Around the chassis of a spinner robot runs its weapon: an aluminium ring with a round opening of 228.5 mm radius, at up to 1,850 rpm. A hard hit bends the ring's arms and pushes it inward. Four buffers must catch it before it reaches the chassis, and pass the push on.

Interfaces, from the rotor's axis and the base plate's top face:
- Each backs onto a flat wall, 102 mm wide, whose outer face is at 196 mm. The wall has two M5 threads 40 mm apart, 7.5 mm up, at least 6.35 mm deep.
- The ring runs between 4.6 and 11 mm height.
- In normal running the ring must not touch; 3 mm is the least gap.
- Contact happens at full speed and must not seize or gouge the ring.
- Nothing metal may stand where the ring can rub.

Four are needed for the one robot a year.

The ring's inner edge passes at up to 44 m/s when it rubs, so the buffer must be slippery and softer than aluminium. Polyethylene is both, and a block of it can wear without harm.

The face is an arc of 224.5 mm radius about the rotor's axis. It leaves an even 4 mm gap and meets the ring along a length rather than at a point. The block is 60 mm wide and 15 mm high, so the ring stays on it if it moves up or down by 4 mm. Its back is flat against the wall, and the arc's ends are rounded by 3 mm so that they don't catch.

It is routed from HDPE sheet, then drilled from the front. Counterbores of 11 mm leave 12 mm of plastic under each screw. With a washer and a button head in place, the steel lies nearly 12 mm below the rubbing face.

The model, in CadQuery:

```python
"""Rub block. Stands 4 inside the ring. When a hit bends the cage, it passes the ring's push to the wall at its back. The rotor's axis is at the origin."""

import math

import cadquery as cq

RING_BORE = 457
CLEAR = {3: 3.4, 4: 4.5, 5: 5.5}
END_R = 196
RUB_R, RUB_W, RUB_T = RING_BORE / 2 - 4, 60, 15
RUB_SCREW_SPAN, RUB_GRIP, RUB_BORE = 40, 12, 11


def pair(at, dx=0, dy=0):
    return [(at[0] + s * dx / 2, at[1] + s * dy / 2) for s in (1, -1)]


RUB_SCREWS = pair((0, RUB_T / 2), dx=RUB_SCREW_SPAN)

corner_x = math.sqrt(RUB_R**2 - (RUB_W / 2) ** 2)

block = (
    cq.Workplane("XY")
    .moveTo(END_R, -RUB_W / 2)
    .lineTo(corner_x, -RUB_W / 2)
    .threePointArc((RUB_R, 0), (corner_x, RUB_W / 2))
    .lineTo(END_R, RUB_W / 2)
    .close()
    .extrude(RUB_T)
    .edges("|Z")
    .edges(">X")
    .fillet(3)
)

block = (
    block.copyWorkplane(cq.Workplane("YZ", origin=(RUB_R, 0, 0)))
    .pushPoints(RUB_SCREWS)
    .cboreHole(CLEAR[5], RUB_BORE, RUB_R - END_R - RUB_GRIP)
)

result = block
```
